A robot arm's seams must be covered against splashes and fingers. At each seam of this size lies a groove 72.6 mm in diameter, from 7 mm before the seam to 1.5 mm past it, between shoulders 75 mm across. The longer side has eight countersunk screws, their heads 0.15 mm below the surface.

One of the two seams in each arm turns at up to 180°/s. There a loose plastic strip, 0.5 mm thick and 2.8 mm wide, lies centred over the seam; the cover stays with the longer side and must hold the strip, which slides on the shorter side. The other seam is fixed and has no strip; there the shoulder on the longer side is 74.4 mm across. The cover waits beside the seam until the screws are tight, is then drawn over them, and is drawn aside for service. It is wiped daily. Make 6,000 a year, one design for both seams.

The cover must stretch over a 75 mm shoulder, grip one side and let the other turn. A moulded ring of NBR does all three.

It is 8.3 mm wide in the 8.5 mm groove. Its main bore is 72.2 mm, slightly under the seat, and the ring covers the screw heads. At the far edge of the longer side a 1 mm lip is moulded to 71.1 mm. It stretches by 2% when seated and holds the ring there. Passing the shoulder stretches it by 5.5%, which rubber takes easily.

Over the seam the bore steps out to 73.4 mm. The strip's outside is 73.6 mm, so the ring presses it by 0.1 mm all round: enough to keep it in place, with little drag.

The outside is moulded to 75.4 mm, just proud of the shoulders. But once seated, the lip pushes its edge out. Moulded to 75.4 mm there too, the edge would stand at about 76.8 mm: 0.9 mm above a 75 mm shoulder and 1.2 mm above the 74.4 mm one, where the daily cloth can catch. So the last 1.6 mm of the outside is bevelled, down to 72.9 mm at the edge. Seated, the edge grows by 1.5 mm to 74.4 mm: level with the lower shoulder and 0.3 mm below the higher, so the cloth meets a slope. The other edge, on the strip, stands 0.3 mm proud.

At the fixed seam the step stands 0.4 mm clear of the metal. Without a strip the ring would seal only on its gripping side, and a splash could pass the other edge and reach the seam: the need would be missed there. So I ask the strip's designer for the same strip at the fixed seam, 0.5 mm thick and 2.8 mm wide: one more in each arm, or 3,000 a year. The groove is the same, so the strip's outside is again 73.6 mm and the 73.4 mm step presses it by 0.1 mm all round, as at the turning seam. That is the price of one design for both.

The model, in build123d:

```python
"""Size 1 flat ring."""

from dataclasses import dataclass, replace
from functools import cache
from math import cos, radians, sin, tan
from build123d import *

SHOULDER_HEIGHT = 151.85
UPPER_ARM = 243.55
FOREARM = 213.2
WRIST_OFFSET = 131.05
WRIST_LENGTH = 85.35
UPPER_OFFSET, FOREARM_OFFSET = 119.85, 27.05  # the tubes' centre lines beside the base axis
POSE = {"base": 0, "shoulder": -53, "elbow": 117, "wrist 1": -102, "wrist 2": 100, "wrist 3": -15}
FOOT_TURN = -123
BAND = 1.2
NOSE = 1.5
SLIDE_T = 0.5
SLIDE_W = 2.8
RING_SQUEEZE, RING_GRIP = 0.2, 0.75  # the flat ring's bore and inner lip are moulded under size
PORT_STEP = 0.3  # the fixed seam's shoulder on the longer side is so much lower
DRAFT = 1
BULKHEAD = 6
HUB_H = 3.5
TUBE_HUB_H = 2
SPLINE_Z = 1
CARRIER_T = 3
CARRIER_SPIGOT = 2
PRELOAD_T = 1
STAR_Z = 2.5
STAR_T = 1.5
WASHER_T = 0.8
CODE_RING_Z = 7.7
BOARD_POST = 12
PLATE_POST = 10
BOARD_T = 1.6
PLATE_T = 1.5
DISC_Z = STAR_Z + STAR_T + WASHER_T


def slope(angle):
    return tan(radians(angle))


def polar(r, angle):
    return r * cos(radians(angle)), r * sin(radians(angle))


def circle_of(r, count, start=0):
    return [polar(r, start + k * 360 / count) for k in range(count)]


@dataclass(frozen=True)
class Size:
    """One joint size. z runs from the output seam toward the lid, and the side port points along +x."""
    name: str
    r: float
    wall: float
    port_z: float
    port: float
    collar: float
    spigot_r: float
    screw: int
    screws: int
    mouth_z: float
    mouth_angle: float
    lid_z: float
    lid_angle: float
    lid_edge: float
    bead_h: float
    post_r: float
    post_angle: float
    lid_post: float
    gear: int
    gear_r: float
    pitch_r: float
    spline_r: float
    spline_t: float
    brim_t: float
    seat_z: float
    gear_screw: int
    stator_r: float
    rotor_r: float
    stack: float
    winding: float
    motor_amps: float
    motor_ohms: float
    brake_angle: float
    disc_t: float
    disc_free: float
    disc_h: float
    lid_ribs: tuple = ()

    band_r = property(lambda s: s.r - BAND)
    room_r = property(lambda s: s.spigot_r + 2)
    screw_z = property(lambda s: s.collar / 2 - 0.1)
    screw_l = property(lambda s: 2 * s.screw + 2)
    screw_angles = property(lambda s: [(k + 0.5) * 360 / s.screws for k in range(s.screws)])
    thread_l = property(lambda s: s.screw_l - (s.band_r - s.spigot_r) + 1)
    gear_holes = property(lambda s: [polar(s.gear_r - 3, a) for a in s.screw_angles])
    spline_holes = property(lambda s: circle_of(s.spline_r - 3, s.screws))
    spline_top = property(lambda s: SPLINE_Z + s.spline_t)
    centring_r = property(lambda s: s.pitch_r + 2)
    tube_z = property(lambda s: -s.collar - TUBE_HUB_H)
    brim_z = property(lambda s: s.seat_z - s.brim_t)
    floor_z = property(lambda s: s.seat_z + BULKHEAD)
    seal_z = property(lambda s: s.seat_z - HUB_H + 1)
    front_z = property(lambda s: s.floor_z + PRELOAD_T)
    stack_z = property(lambda s: s.floor_z + 1 + s.winding)
    deck_z = property(lambda s: s.stack_z + s.stack + s.winding + 1 + CARRIER_SPIGOT)
    lead_z = property(lambda s: s.stack_z + s.stack + s.winding / 2)
    carrier_top = property(lambda s: s.deck_z + CARRIER_T)
    nut_z = property(lambda s: s.carrier_top + DISC_Z + s.disc_h)
    magnet_z = property(lambda s: s.carrier_top + CODE_RING_Z)
    board_z = property(lambda s: s.carrier_top + BOARD_POST)
    board_top = property(lambda s: s.board_z + BOARD_T)
    plate_z = property(lambda s: s.board_top + PLATE_POST)
    plate_top = property(lambda s: s.plate_z + PLATE_T)
    boss_z = property(lambda s: s.plate_top + s.lid_post)
    top_z = property(lambda s: s.mouth_z + s.r * slope(s.mouth_angle))
    deck_r = property(lambda s: s.post_r + 3.2)
    plate_r = property(lambda s: s.post_r - 9)
    board_flat = property(lambda s: s.post_r - 2)
    carrier_flat = property(lambda s: s.board_flat + 0.5)
    guard_r = property(lambda s: s.carrier_flat - 0.1)
    post_angles = property(lambda s: [s.post_angle, 180, -s.post_angle])
    posts = property(lambda s: [polar(s.post_r, a) for a in s.post_angles])
    brake_r = property(lambda s: s.stator_r + 4)
    brake_at = property(lambda s: polar(s.brake_r, s.brake_angle))
    brake_place = property(lambda s: Rot(0, 0, s.brake_angle) * Pos(s.brake_r, 0, 0))
    tie_r = property(lambda s: s.post_r - 6.5)
    socket_r = property(lambda s: s.post_r - 2.5)
    socket_angles = property(lambda s: {"port": s.post_angle + 35, "tube": 140, "brake": 87 + s.brake_angle / 2, "motor": 276})
    encoder_socket = property(lambda s: (s.board_flat - 3.5, 0))
    mouth = property(lambda s: Plane(Pos(0, 0, s.mouth_z) * Rot(0, -s.mouth_angle, 0)))
    lid_top = property(lambda s: Plane(Pos(0, 0, s.lid_z) * Rot(0, -s.lid_angle, 0)))

    def inner_r(self, z):
        return self.r - self.wall - (self.top_z - z) * slope(DRAFT)


SIZE2 = Size("Size 2", r=45, wall=3, port_z=58, port=UPPER_OFFSET - 58, collar=9.5, spigot_r=40, screw=4, screws=12,
             mouth_z=86, mouth_angle=22, lid_z=112, lid_angle=4, lid_edge=8, bead_h=6, post_r=37, post_angle=60, lid_post=8,
             gear=17, gear_r=40, pitch_r=21.5, spline_r=30, spline_t=6.5, brim_t=3, seat_z=27.5, gear_screw=25,
             stator_r=30, rotor_r=17, stack=20, winding=5, motor_amps=4.3, motor_ohms=0.9,
             brake_angle=240, disc_t=0.5, disc_free=1.15, disc_h=0.75)
SIZE1 = Size("Size 1", r=37.5, wall=2.5, port_z=47.5, port=52.7, collar=7, spigot_r=33, screw=3, screws=8,
             mouth_z=71, mouth_angle=22, lid_z=104, lid_angle=0, lid_edge=9, bead_h=5.5, post_r=30.5, post_angle=57, lid_post=14, lid_ribs=(143, -143),
             gear=14, gear_r=35, pitch_r=18, spline_r=25, spline_t=6, brim_t=2.5, seat_z=24.5, gear_screw=22,
             stator_r=25, rotor_r=14.5, stack=14, winding=3.5, motor_amps=2.3, motor_ohms=2.1,
             brake_angle=225, disc_t=0.45, disc_free=1.05, disc_h=0.7)
SIZE0 = Size("Size 0", r=31.5, wall=2.2, port_z=43.7, port=WRIST_LENGTH - 43.7, collar=7, spigot_r=27, screw=3, screws=6,
             mouth_z=73.5, mouth_angle=14, lid_z=88.5, lid_angle=4, lid_edge=5, bead_h=3.5, post_r=25, post_angle=52, lid_post=6,
             gear=11, gear_r=29, pitch_r=14, spline_r=21, spline_t=5, brim_t=2.5, seat_z=21, gear_screw=20,
             stator_r=19, rotor_r=12, stack=12, winding=2.5, motor_amps=2.3, motor_ohms=1.5,
             brake_angle=240, disc_t=0.35, disc_free=0.85, disc_h=0.6)
LONG0 = replace(SIZE0, port=WRIST_OFFSET - FOREARM_OFFSET - SIZE0.port_z)
FOOT_H = SHOULDER_HEIGHT - SIZE2.port_z
BEND_X, BEND_Z = 50.3, UPPER_OFFSET - SIZE1.port_z - FOREARM_OFFSET
UPPER_BORE_R = 26
FOREARM_BORE_R = 21


@dataclass(frozen=True)
class Tube:
    """An arm tube between two seams, with the joint size and the height of the flare at each end."""
    length: float
    r: float
    bore_r: float
    low: Size
    low_flare: float
    high: Size
    high_flare: float
    high_turn: float


UPPER_TUBE = Tube(UPPER_ARM - SIZE2.port - SIZE1.port, 33, UPPER_BORE_R, SIZE2, 15, SIZE1, 8, 0)
FOREARM_TUBE = Tube(FOREARM - BEND_X - SIZE0.port, 27, FOREARM_BORE_R, SIZE0, 8, SIZE0, 8, 180)


def half_section(points, plane=Plane.XZ):
    """A sketch through (r, z) corners; a third number rounds that corner."""
    corners = [p for k, p in enumerate(points) if p[:2] != points[k - 1][:2]]
    with BuildSketch(plane) as sketch:
        with BuildLine():
            Polyline([p[:2] for p in corners], close=True)
        make_face()
        for r, z, radius in (p for p in corners if len(p) == 3):
            fillet(sketch.vertices().sort_by_distance((r, z, 0))[0], radius)
    return sketch.sketch


def port_place(x, z):
    return Plane(origin=(x, 0, z), x_dir=(0, 0, 1), z_dir=(1, 0, 0)).location


def make_flat_ring(s):
    low, high, step = 0.1 - s.collar, NOSE - 0.1, -SLIDE_W / 2 - 0.1
    outside, bore, lip = s.r + 0.2, s.band_r - RING_SQUEEZE, s.band_r + SLIDE_T - RING_SQUEEZE / 2
    edge = s.r - PORT_STEP - RING_GRIP  # pushed out by the inner lip, it seats level with the lower shoulder
    with BuildPart() as ring:
        revolve(half_section([(edge, low), (outside, low + 1.6), (outside, high), (lip, high), (lip, step), (bore, step), (bore, low + 1.6),
                              (s.band_r - RING_GRIP, low + 1), (s.band_r - RING_GRIP, low)]), Axis.Z)
    return ring.part


BEND_SEAMS = [(SIZE1, Location()), (SIZE0, port_place(BEND_X, -BEND_Z))]


@dataclass(frozen=True)
class Joint:
    """One drive: where its housing and its output stand, and the links that they belong to."""
    name: str
    size: Size
    at: Location
    out: Location
    housing_link: str
    output_link: str
    housing: str


def port_of(s):
    return port_place(s.port, s.port_z)


def turn(angle):
    return Rot(0, 0, angle)


def up(z):
    return Pos(0, 0, z)


FLIP = Rot(180, 0, 0)
FOOT = turn(FOOT_TURN)
BASE = up(FOOT_H) * turn(90 + POSE["base"])
SHOULDER = BASE * port_of(SIZE2) * turn(90 + POSE["shoulder"])
UPPER = SHOULDER * port_of(SIZE2)
ELBOW = UPPER * up(UPPER_TUBE.length) * FLIP * port_of(SIZE1).inverse()
BEND = ELBOW * turn(POSE["elbow"] - 180)
FORE = BEND * BEND_SEAMS[1][1]
WRIST1 = FORE * up(FOREARM_TUBE.length) * Rot(0, 180, 0) * port_of(SIZE0).inverse()
WRIST2 = WRIST1 * turn(-90 - POSE["wrist 1"]) * port_of(LONG0).inverse()
WRIST3 = WRIST2 * turn(-POSE["wrist 2"]) * port_of(SIZE0).inverse()
TOOL = WRIST3 * turn(-POSE["wrist 3"]) * FLIP
LINKS = ["foot", "shoulder link", "upper arm", "forearm", "first wrist link", "second wrist link", "tool end"]
JOINTS = [Joint("base", SIZE2, BASE, FOOT * up(FOOT_H), LINKS[1], LINKS[0], "Size 2 housing-1"),
          Joint("shoulder", SIZE2, SHOULDER, BASE * port_of(SIZE2), LINKS[2], LINKS[1], "Size 2 housing-2"),
          Joint("elbow", SIZE1, ELBOW, BEND, LINKS[2], LINKS[3], "Size 1 housing-1"),
          Joint("wrist 1", SIZE0, WRIST1, WRIST2 * port_of(LONG0), LINKS[3], LINKS[4], "Size 0 housing-1"),
          Joint("wrist 2", SIZE0, WRIST2, WRIST3 * port_of(SIZE0), LINKS[4], LINKS[5], "Size 0 long housing-1"),
          Joint("wrist 3", SIZE0, WRIST3, TOOL * FLIP, LINKS[5], LINKS[6], "Size 0 housing-2")]
SEAMS = [*[(j.name, j.size, j.out, j.output_link) for j in JOINTS],
         ("upper tube root", SIZE2, UPPER, LINKS[2]), ("upper tube end", SIZE1, ELBOW * port_of(SIZE1), LINKS[2]),
         ("forearm root", SIZE0, FORE, LINKS[3]), ("forearm end", SIZE0, WRIST1 * port_of(SIZE0), LINKS[3])]


@cache
def piece(make, *sizes):
    return make(*sizes)


result = [piece(make_flat_ring, s) for _, s, seam, _ in SEAMS if s is SIZE1][0]
```
